The left wing of a 4 m survey drone needs an end piece that closes the panel and eases the tip vortex; the span leaves 320 mm for it outboard of the joint. There the wing's chord is 240 mm, with its crown 23.5 mm above and its belly 12.5 mm below the chord plane, in 1 mm skins; a 22 mm spar tube, its axis 64 mm behind the nose, about 5 mm above the chord plane and swept back by 11°, ends 1 mm short of the joint and must stay free to slide, since the skins grow more than the tube between -20 and 55 °C. Lift on the piece reaches about 80 N at 3.5 g, acting some 140 mm out, and 100 are made a year.

A curled, hollow shape at 100 a year goes to sintered PA12, filled and painted, with no tool.

The nose sweeps back by 218 mm over the 320 mm length while the tip rises 74 mm, so the chord shrinks smoothly, and the wing ends in a flat face only 52 mm long and 8 mm thick. The shell is 1.3 mm thick at the joint; further out it is somewhat thicker on its faces and thinner at the swept nose. The last 40 mm are solid, and weigh some 50 g. Where they start the section is still 22 mm thick and could be hollowed, but further out the ever sharper sweep would thin the nose's wall from 1 mm to 0.8 mm.

A plug reaches 12 mm into the skins, over the front 60% of the chord. The lift's 11 N m makes a couple of about 370 N across 30 mm of depth, or 0.2 MPa on the bond. The plug holds a 22.2 mm socket in which the spar's end slides. A sintered bore can come out some 0.3 mm small, which is more than the play, so it is reamed to 22.2 mm before the tip is bonded. Openings on both sides of the socket let the powder out.

The model, in CadQuery:

```python
"""Left wing tip.

The sections are drawn in the wing's frame, with the joint at x = 1080. The finished solid's origin lies in the joint,
on the chord plane and 2 mm ahead of the nose. Its X runs outboard, 10 degrees up from the chord plane, and its Y aft.
"""

import math
import cadquery as cq

BOND = 0.1
EDGE = 0.9                    # half the thickness of a trailing edge
WING_WALL = 1.0
PRINT_WALL = 1.3
ROOT = (-206, 110, 31, -103, 16.5, -128)
PANEL = 1080
WING = ((0, *ROOT), (PANEL, 2, 242, 23.5, 80, 12.5, 61))
TIP = ((PANEL, 2, 242, 0, 0), (1150, 16, 251, 7, 2), (1230, 37, 261, 21, 14), (1310, 80, 270, 43, 37), (1370, 142, 274, 63, 59), (1400, 220, 272, 74, 73))
PLUG, PLUG_CHORD, PLUG_WALL = 12, 0.6, 1.6    # the plug: its reach into the skins, its share of the chord, and its wall
SPAR, SPAR_Y = (22, 1.5), (-142, 66)


def along(rows, x):
    """The row at x, on curves that pass through the given rows and never overshoot them."""
    k = min(max(sum(r[0] <= x for r in rows) - 1, 0), len(rows) - 2)
    step = rows[k + 1][0] - rows[k][0]
    t = (x - rows[k][0]) / step

    def rate(j, i):
        j = min(max(j, 0), len(rows) - 2)
        return (rows[j + 1][i] - rows[j][i]) / (rows[j + 1][0] - rows[j][0])

    def slope(j, i):
        p, q = rate(j - 1, i), rate(j, i)
        return 2 * p * q / (p + q) if p * q > 0 else 0

    return [(1 + 2 * t) * (1 - t) ** 2 * rows[k][i] + t * (1 - t) ** 2 * step * slope(k, i)
            + t * t * (3 - 2 * t) * rows[k + 1][i] + t * t * (t - 1) * step * slope(k + 1, i) for i in range(1, len(rows[0]))]


def steps(a, b, count):
    return [a + (b - a) * k / count for k in range(count + 1)]


def crowded(count, last=1.0):
    """Shares from 0 to last that lie closest at the start, and closer again at the end."""
    return [last * ((1 - math.cos(t)) / (1 - math.cos(2.6))) for t in steps(0, 2.6, count)[:-1]] + [last]


def closing(a, b, count):
    """Places from a to b that close up toward b."""
    return [a + (b - a) * math.sin(t) / math.sin(1.2) for t in steps(0, 1.2, count)]


def hump(s, crest):
    """One side of an aerofoil: 0 at the nose (s = 0) and tail (s = 1), 1 at the crest."""
    decay = 0.5 / crest - 1 / (1 - crest)
    return (s / crest) ** 0.5 * (1 - s) / (1 - crest) * math.exp(decay * (crest - s))


def rod(d, a, b):
    return cq.Solid.makeCylinder(d / 2, (b - a).Length, a, b - a)


def foil(x, nose, tail, crown, belly, depth=0.0, last=1.0, rise=(0, 0)):
    """A closed aerofoil across the wing at x, depth under the skin, up to the share last of its chord."""
    chord, sides = tail - nose, []
    crests = {1: (ROOT[3] - ROOT[0]) / (ROOT[1] - ROOT[0]), -1: (ROOT[5] - ROOT[0]) / (ROOT[1] - ROOT[0])}
    for side, high in ((1, crown), (-1, belly)):
        point = lambda s: cq.Vector(nose + s * chord, side * (high * hump(s, crests[side]) + EDGE * s) + rise[0] + (rise[1] - rise[0]) * s, 0)
        inward = lambda s: cq.Vector(1, 0, 0) if s == 0 else (point(s) - point(s - 1e-5)).cross(cq.Vector(0, 0, side)).normalized()
        sides.append([point(s) + inward(s) * depth for s in crowded(16, last)])
    points = sides[0][::-1] + sides[1][1:]
    return cq.Workplane("YZ", origin=(x, 0, 0)).spline(points, parameters=list(range(len(points)))).close().val()


def plug(x0, x1, inset=0.0):
    """The end of the tip that is bonded into the panel's skins."""
    sections = []
    for x in (x0, x1):
        nose, tail, crown, _, belly = along(WING, x)[:5]
        sections.append(foil(x, nose, tail, crown, belly, WING_WALL + BOND + 0.05 + inset, PLUG_CHORD - inset / (tail - nose)))
    return cq.Solid.makeLoft(sections, True)


def spar_point(x, y):
    """The point of the spar tube's axis at x, y, midway between the skins."""
    nose, tail, crown, crest, belly, keel = along(WING, x)
    chord = tail - nose
    s = (y - nose) / chord
    return cq.Vector(x, y, (crown * hump(s, (crest - nose) / chord) - belly * hump(s, (keel - nose) / chord)) / 2)


def on_line(ends, x):
    return ends[0] + (ends[1] - ends[0]) * ((x - ends[0].x) / (ends[1].x - ends[0].x))


def tip_section(x, depth=0.0, last=1.0):
    nose, tail, *rise = along(TIP, x)
    share = (tail - nose) / (TIP[0][2] - TIP[0][1])
    return foil(x, nose, tail, WING[1][3] * share, WING[1][5] * share, depth, last, rise)


def sweep(x):
    return along(TIP, x + 0.5)[0] - along(TIP, x - 0.5)[0]


WING_SPAR = [spar_point(row[0], y) for row, y in zip(WING, SPAR_Y)]

skin = cq.Solid.makeLoft([tip_section(x) for x in closing(PANEL, TIP[-1][0], 24)])
hollow = cq.Solid.makeLoft([tip_section(x, PRINT_WALL * math.hypot(1, sweep(x) / 2), 0.92) for x in steps(PANEL + 2, TIP[-2][0] - 10, 20)])

# Through the plug: the spar's socket, and to each side a way out for the powder.
x0, x1 = PANEL - PLUG - 4, PANEL + 5
socket = rod(SPAR[0] + 2 * BOND, on_line(WING_SPAR, x0), on_line(WING_SPAR, x1))
powder_ways = cq.Workplane(obj=plug(x0, x1, PLUG_WALL)).cut(
    rod(WING[1][3] + WING[1][5], on_line(WING_SPAR, x0 - 6), on_line(WING_SPAR, x1 + 6)))

tip = (
    cq.Workplane(obj=skin)
    .cut(hollow)
    .union(plug(PANEL - PLUG, PANEL + 0.5))
    .cut(socket)
    .cut(powder_ways)
)

# A tip's own frame lies along its curl.
result = tip.translate((-PANEL, 0, 0)).rotate((0, 0, 0), (0, 1, 0), 10)
```
